This is the panel that the operator sees on a circuit breaker: it frames the controls on the sheet-steel front cover. Positions are y to the right of the middle and z above the floor, in mm.

- Two push buttons at y ±50, z 268, 30 across. They are carried behind the cover, and leaning on the panel must never press one.
- Position flag at 0/256, charge flag at -37/385.
- Five-digit counter at 0/156, held by M4 screws at y ±19.
- Shaft for the hand crank at 127/141, 16 across, ending behind the cover.
- M4 fixings to the cover at y ±168, z 90 and 450.

The cover is flat, 582 wide, from z 55 to 483. Between the controls it has large openings toward the spring mechanism, up to 76 x 290, all within y ±156 and z 82 to 455; the panel must close them. Its own screws at y ±225 must stay reachable. Controls that belong together should look so. Because of the switchgear behind it, the material must not feed a fire. Room air reaches 40 °C. 1500 a year.

One panel, 370 x 400 mm, frames all the controls, closes the cover's openings with at least 10 mm of overlap, and ends 40 mm inside the cover's screws. It is moulded in flame-retardant ABS V0. At 1500 a year a mould pays, as it forms the rim, dividers and openings in one shot.

The wall is 2.5 mm. A panel this large would flex, so a rim stands 6.5 mm above its face all round. The rim has 2° of draft, and its edges are rounded to 0.8 mm.

The buttons pass through 33 mm holes, with 1.5 mm of air round each, so the panel can move without touching them. The hand crank reaches its 16 mm shaft through a 20 mm hole. Flags show through windows of 22 x 11 mm, the counter through one of 26 x 10 mm.

Beads 2 mm high divide the face. Two upright ones at y ±90 set the buttons, position flag and counter apart from the hand crank; two level ones enclose the charge flag.

The model, in FreeCAD:

```python
"""Facia. Moulded panel round the controls, with a rim and dividing beads"""

from math import radians, sin, tan

import FreeCAD as App
import Part
from FreeCAD import Vector

FACIA_T = 2.5
FACIA_HALF = 185
FACIA_Z0 = 72
FACIA_Z1 = 472
FACIA_SCREWS = [(y, z) for y in (-168, 168) for z in (90, 450)]  # (y, z)
CAM = (214, 385)
PAWL = (210, 236)
MOTOR = (245, 106)
PAWL_Y = 50
PAWL_TAIL = 32
BUTTON_CLEAR_D = 33
GEARBOX_Y = 102
GEARBOX_W = 50
WORM_D = 20
WORM_WHEEL_D = 50
FLAG_WINDOW_Z = 256
CHARGE_WINDOW_Y = -37
COUNTER_Z = 156
COUNTER_SCREW_Y = 19
X = Vector(1, 0, 0)
Y = Vector(0, 1, 0)
Z = Vector(0, 0, 1)


def outline(points, u, v):
    """A wire through corners (u, v), or (u, v, radius) where they are round."""
    corners = []
    for before, here, after in zip(points[-1:] + points[:-1], points, points[1:] + points[:1]):
        p, r = u * here[0] + v * here[1], here[2] if len(here) > 2 else 0
        a = (u * before[0] + v * before[1] - p).normalize()
        b = (u * after[0] + v * after[1] - p).normalize()
        half = a.getAngle(b) / 2
        corners.append([p + a * (r / tan(half)), p + (a + b).normalize() * (r / sin(half) - r), p + b * (r / tan(half))] if r else [p])
    edges = []
    for corner, following in zip(corners, corners[1:] + corners[:1]):
        if len(corner) == 3:
            edges.append(Part.Arc(*corner).toShape())
        if (corner[-1] - following[0]).Length > 1e-6:
            edges.append(Part.LineSegment(corner[-1], following[0]).toShape())
    return Part.Wire(edges)


def window(place, w, h, r, x=0.0):
    """A rounded rectangle about the place (y, z)."""
    corners = [(s * w / 2, t * h / 2, r) for s, t in ((-1, -1), (1, -1), (1, 1), (-1, 1))]
    return outline(corners, Y, Z).translated(Vector(x, *place))


def tapered(place, w, h, r, x0, x1, taper):
    """A rounded block that narrows from x0 to x1."""
    inset = abs(x1 - x0) * tan(radians(taper))
    return Part.makeLoft([window(place, w, h, r, x0), window(place, w - 2 * inset, h - 2 * inset, r - inset, x1)], True, True)


BUTTON_Z = PAWL[1] + PAWL_TAIL
HAND_SHAFT = (GEARBOX_Y + GEARBOX_W / 2, MOTOR[1] + (WORM_D + WORM_WHEEL_D) / 2)  # (y, z)


def front_openings(x, depth):
    """Buttons, flags, counter, hand charging and screws, the same in cover and facia. Neither touches a button."""
    holes = [((s * PAWL_Y, BUTTON_Z), BUTTON_CLEAR_D) for s in (-1, 1)] + [(HAND_SHAFT, 20)]
    holes += [(place, 4.5) for place in [(s * COUNTER_SCREW_Y, COUNTER_Z) for s in (-1, 1)] + FACIA_SCREWS]
    wires = [window((0, FLAG_WINDOW_Z), 22, 11, 2, x), window((CHARGE_WINDOW_Y, CAM[1]), 22, 11, 2, x), window((0, COUNTER_Z), 26, 10, 2, x)]
    return ([Part.makeCylinder(d / 2, depth, Vector(x, *place), X) for place, d in holes]
            + [Part.Face(wire).extrude(X * depth) for wire in wires])


middle, high, rim, bead_z = (0, (FACIA_Z0 + FACIA_Z1) / 2), FACIA_Z1 - FACIA_Z0, 9, 330
flank = [(FACIA_T - 1, 2), (FACIA_T, 2), (FACIA_T, 0.75, 0.8), (FACIA_T + 2, 0.65, 0.4)]
bead = flank + [(x, -v, *r) for x, v, *r in flank[::-1]]

part = tapered(middle, 2 * FACIA_HALF, high, 8, 0, rim, 2)
part = part.cut(tapered(middle, 2 * (FACIA_HALF - FACIA_T), high - 2 * FACIA_T, 8 - FACIA_T, rim, FACIA_T, 2))
part = part.makeFillet(0.8, [e for e in part.Edges if min(abs(e.CenterOfMass.x - x) for x in (FACIA_T, rim)) < 0.1])

beads = []
for z in (bead_z, 425):
    profile = Part.Face(outline(bead, X, Z))
    beads.append(profile.translated(Vector(0, -(FACIA_HALF - 1.5), z)).extrude(Y * (2 * (FACIA_HALF - 1.5))))
for y in (-90, 90):
    profile = Part.Face(outline(bead, X, Y))
    beads.append(profile.translated(Vector(0, y, bead_z)).extrude(Z * -(bead_z - FACIA_Z0 - 1.5)))
part = part.fuse(beads).removeSplitter()

result = part.cut(front_openings(0, FACIA_T))
Part.show(result)
```
